- Job: carries the fifth joint's drive in a robot arm and hangs it on the fourth joint's output.
- Datum: where the drive axis (z, toward the lid) crosses the side axis (x).
- Gear: flange Ø70, seated at z −36, eight M3 on Ø64; body Ø54 up to z −21. The output end is at z −46.5.
- Stator: Ø50, from z −14 to −2.
- Bearing carrier: Ø47 pilot, seated at z 6 from the lid side; three M2.5 on Ø58. Above it sits a Ø65 circuit board.
- Lid: Ø78, on a plane tilted 14° that crosses the axis at z 31 and rises toward x.
- Fourth joint's flange: Ø67.9 spigot, 8.5 long, mouth at x 78.8, eight radial M3 at half depth.
- Four bus wires pass from the side to the board.
- Load: 28 N m peak. Dry hall.
- 50 a year.

The drive seats must share one axis, and the side arm must be hollow for the wires. At 50 a year a sand casting in A356 gives that shape on a single core, without a die.

The seats for gear, stator and carrier pilot shrink in steps from the output end: Ø71, Ø54, Ø50.06 and Ø47. One clamping bores them all, so gear and motor stay concentric. The lid side and the branch are the other two set-ups.

The barrel is Ø78, which leaves 3.5 mm round the gear flange and 5.5 mm round the board. The tilted rim stands at z 40.7 where the Ø76 branch leaves the barrel, so it clears the branch's top at 38.

The socket keeps a 4 mm wall for the countersunk heads. Bending of 28 N m asks 2 × 28 / (8 × 0.034) = 206 N of a screw. A window 18 mm wide leads the wires from the cored branch up to the board.

The part in CadQuery (millimetres):

```python
"""Wrist 2 housing."""

from math import cos, radians, sin, tan
import cadquery as cq

WRIST_1 = 126.3
BOND = 0.06
BAND_T = 1
SEAM_GAP = 1
SCREW_SINK = 0.3

r, end, blend, rim, slant, top = 39, -46.5, 4, 31, 14, 58
spigot, socket, ring_m, ring_n = 34, 8.5, 3, 8
hollow_r, hollow_from, window, room = 31, 30, (28.5, 9, -8, 25), 33.5
gear_r, gear_t, seat, body_r, body_top = 35, 6, -36, 27, -21
gear_pcr, gear_m, gear_n, gear_l = 32, 3, 8, 12
stator_r, stator_z, stack, land_w, ledge = 25, -14, 12, 1.5, 6
post_r, post_m, post_angles = 29, 2.5, (60, 180, 300)

reach = WRIST_1 + end - SEAM_GAP
PITCH = {2.5: 0.45, 3: 0.5}
CLEARANCE = {3: 3.4}
SUNK_HEAD = 2.24  # ISO 10642


def spread(n):
    """n even angles that straddle the x axis."""
    return [(k + 0.5) * 360 / n for k in range(n)]


def turn(section):
    """Revolves a section of (radius, z) about z."""
    return cq.Workplane("XZ").polyline(section).close().revolve(360, (0, 0), (0, 1))


def tapped(m, depth):
    """A blind tapped hole, upwards from the origin."""
    pitch = PITCH[m]
    drill_r = round(m - pitch, 2) / 2
    bottom = depth + 3 * pitch
    return turn([(0, 0), (m / 2, 0), (m / 2, depth), (drill_r, depth), (drill_r, bottom),
                 (0, bottom + drill_r / tan(radians(59)))])


def sunk(m, depth):
    """A countersunk through hole, upwards from the origin."""
    hole_r = CLEARANCE[m] / 2
    head_r = (SUNK_HEAD * m + 2 * SCREW_SINK) / 2
    return turn([(0, 0), (head_r, 0), (hole_r, head_r - hole_r), (hole_r, depth), (0, depth)])


# Barrel and branch, blended.
barrel = (
    cq.Workplane(cq.Plane(origin=(0, 0, end), xDir=(-1, 0, 0), normal=(0, 0, 1)))
    .circle(r)
    .extrude(top + 10 - end)
)
branch = (
    cq.Workplane(cq.Plane(origin=(0, 0, 0), xDir=(0, 0, 1), normal=(1, 0, 0)))
    .circle(r - BAND_T)
    .extrude(reach)
)
part = (
    barrel.union(branch)
    .edges()
    .filter(lambda e: e.geomType() not in ("LINE", "CIRCLE"))
    .fillet(blend)
)

# The slanted rim
tilt = radians(slant)
rim_plane = cq.Plane(origin=(0, 0, rim), xDir=(cos(tilt), 0, sin(tilt)), normal=(-sin(tilt), 0, cos(tilt)))
part = part.cut(cq.Workplane(rim_plane).rect(200, 200).extrude(100))

# Radius and floor of the recess and of the seats for gear, stator and bearing carrier: all are bored from the output end, in one clamping.
recess = gear_r + 0.5
floor = body_top + 1
stator, shoulder = stator_r + BOND / 2, stator_z + stack
land = stator_r - land_w
part = part.cut(turn([
    (0, end), (recess, end), (recess, seat),
    (body_r + 0.5, seat), (body_r, seat + 0.5), (body_r, floor),
    (stator + 0.5, floor), (stator, floor + 0.5), (stator, shoulder),
    (land, shoulder), (land, ledge - 0.5), (land + 0.5, ledge),
    (room, ledge), (room, top), (0, top),
]))

# The cored room in the branch, and the window that lets the wires up to the board.
near, half, low, high = window
hollow = (
    cq.Workplane("YZ").workplane(offset=hollow_from)
    .circle(hollow_r)
    .extrude(reach - hollow_from)
    .cut(cq.Workplane("XY").circle(r).extrude(r, both=True))
)
opening = (
    cq.Workplane("YZ", origin=(near, 0, 0))
    .center(0, (low + high) / 2)
    .rect(2 * half, high - low)
    .extrude(r + 2 - near)
    .edges("|X")
    .fillet(5)
)
part = part.cut(hollow).cut(opening)

# Bores a socket with its lead-in.
part = part.cut(
    cq.Workplane("XZ")
    .polyline([(reach - socket, 0), (reach - socket, spigot), (reach - 0.5, spigot),
               (reach, spigot + 0.5), (reach, 0)])
    .close()
    .revolve(360, (0, 0), (1, 0))
)

# Screw holes for the gear, the posts and the socket
gear_hole = tapped(gear_m, gear_l - gear_t + 1.5).translate((gear_pcr, 0, seat))
for angle in spread(gear_n):
    part = part.cut(gear_hole.rotate((0, 0, 0), (0, 0, 1), angle))

post_hole = tapped(post_m, 8).rotate((0, 0, 0), (1, 0, 0), 180).translate((post_r, 0, ledge))
for angle in post_angles:
    part = part.cut(post_hole.rotate((0, 0, 0), (0, 0, 1), angle))

branch_r = r - BAND_T
socket_hole = sunk(ring_m, branch_r - spigot + 1).val()
socket_holes = []
for angle in spread(ring_n):
    y, z = -sin(radians(angle)), cos(radians(angle))
    at = (round(reach - socket / 2, 3), round(branch_r * y, 3), round(branch_r * z, 3))
    socket_holes.append(socket_hole.moved(cq.Location(cq.Plane(origin=at, normal=(0, -y, -z)))))
part = part.cut(cq.Workplane("XY").newObject(socket_holes))

result = part
```
